The rubber tyres on the torch side of our welding carriage need shielding from spatter. One design should serve both wheels.

Measure from the first of two M4 threads in the carriage's side, 63 mm above the work plate. The second thread is 22 mm behind it at the same height. The wheels are 52 mm across. Their centres lie 35.5 mm below the first thread, and 2.9 mm ahead of it at the front wheel or 8 mm ahead at the rear one. They end 1 mm inside the carriage's side. Spacers 6 mm long sit on both threads.

Keep at least 10 mm above the plate, so that tacks and run-on tabs pass underneath. The welder takes the guard off now and then to clean the wheel. Two per carriage, which makes 600 a year.

Spatter burns plastic and sticks to bare aluminium, so this is a flat plate of 2 mm mild steel, laser-cut and painted. It is cheap enough to replace when it is crusted.

The two wheels sit differently to their threads: they reach from 23 mm behind to 34 mm ahead of the first one. A plate of 76 mm, centred on that thread, covers both with at least 4 mm to spare, so one piece fits front and rear.

It is 56 mm high and ends 14 mm above the work. That leaves the lowest strip of the tyre open, as the price for passing over tacks. The two 4.5 mm holes lie 7 mm below the upper edge. The corners are rounded, since hands come near them.

The part in build123d (millimetres):

```python
"""Spatter guard."""

from build123d import *

CUT = Mode.SUBTRACT
CLEAR = {3: 3.4, 4: 4.5, 5: 5.5, 6: 6.6, 8: 9.0}  # ISO 273 medium
GUARD_T = 2
GUARD_L = 76
GUARD_Z = (14, 70)
GUARD_SCREWS, GUARD_SCREW_Z = (0, -22), 63


def outline(corners):
    """A polygon; a corner (u, v, r) is rounded."""
    with BuildSketch() as shape:
        Polygon(*[c[:2] for c in corners], align=None)
        for u, v, r in [c for c in corners if len(c) == 3]:
            fillet(shape.vertices().sort_by_distance((u, v, 0))[0], r)
    return shape.sketch


def prism(sketch, start, end, plane=Plane.XY, mode=Mode.ADD):
    extrude(plane.offset(start) * sketch, amount=end - start, dir=plane.z_dir, mode=mode)


def rod(d, z0, z1, mode=Mode.ADD):
    with Locations((0, 0, (z0 + z1) / 2)):
        Cylinder(d / 2, z1 - z0, mode=mode)


low, top = (z - GUARD_SCREW_Z for z in GUARD_Z)
with BuildPart() as guard:
    prism(outline([(-GUARD_L / 2, low, 3), (GUARD_L / 2, low, 3), (GUARD_L / 2, top, 3), (-GUARD_L / 2, top, 1)]), 0, GUARD_T)
    with Locations(*[(x, 0) for x in GUARD_SCREWS]):
        rod(CLEAR[4], 0, GUARD_T, CUT)

result = guard.part
```
